Positions are from the middle of the machine, left negative.
- The shaft joins the two arms that carry a sweeper's main brush, and passes the lift's force to both.
- Plain bushes, 20.0 bore once pressed in, at 302 to 318.5 on each side. It must turn freely in them by the brush's weight alone.
- Arm hubs, bore 20, from 319 to 355 out on each side, each with an M8 cross screw at 343: the left one lies fore and aft, the right one upright.
- Lift lever hub, bore 20, 29 long, at -170, with an M8 cross screw lying fore and aft.
- An actuator can stall with 1,500 N, upright, 107 ahead of the axis, while one arm is jammed.
- The shaft is slid in from the left. Dust and damp. 300 a year.

A stalled lift is the worst case. It twists the shaft with 1,500 x 0.107 = 160 N m and bends it with 1,500 x 140 x 480 / 620 = 163 N m at the lever. Net of the cross hole there, that comes to about 370 MPa. Mild steel yields at 235, so the bore of 20 mm calls for 42CrMo4.

The lever's hole lies fore and aft, along the neutral plane of the upright load, where it costs the least bending strength.

I turn the bar to 710 mm, flush with both arm hubs, and grind it to 19.9 mm along its whole length. That leaves room for zinc plating and still lets it turn in bushes that close to 20.0. One diameter throughout also lets it slide in from one side through everything.

Three cross holes of 8.1 mm take the M8 screws, and 1 mm chamfers lead the ends into the bushes.

The model, in CadQuery:

```python
"""Pivot shaft. The origin is at the middle of the machine, on the shaft's axis; z points to the right, x astern and y down."""

import cadquery as cq

DOWN = (0, 1, 0)
AHEAD = (-1, 0, 0)
ASTERN = (1, 0, 0)
RIGHT = (0, 0, 1)
JOURNAL = 20
ROLLER_ARM_Y = 319
ROLLER_ARM_T = 6
LIFT_Y = -170
ARM_HUB, HUB_SCREW_Z, CROSS_SCREW = ([(30, ROLLER_ARM_T), (38, 36)], [(JOURNAL, 36)]), 24, 8
SHAFT_D, SHAFT_L = JOURNAL - 0.1, 2 * (ROLLER_ARM_Y + ARM_HUB[1][0][1])  # ground; plated, it runs free in the pressed-in bushes

CROSS_SCREWS = [(-ROLLER_ARM_Y - HUB_SCREW_Z, ASTERN), (LIFT_Y, AHEAD), (ROLLER_ARM_Y + HUB_SCREW_Z, DOWN)]  # place along the shaft, and where the head points; the lever's lies on the shaft's neutral plane
CROSS_HOLE = CROSS_SCREW + 0.1


def make_pivot_shaft():
    shaft = (
        cq.Workplane("XY")
        .circle(SHAFT_D / 2)
        .extrude(SHAFT_L / 2, both=True)
        .edges("%CIRCLE")
        .chamfer(1)
    )
    for z, way in CROSS_SCREWS:
        hole = (
            cq.Workplane(cq.Plane(origin=(0, 0, z), xDir=RIGHT, normal=way))
            .circle(CROSS_HOLE / 2)
            .extrude(JOURNAL / 2, both=True)
        )
        shaft = shaft.cut(hole)
    return shaft


result = make_pivot_shaft()
```
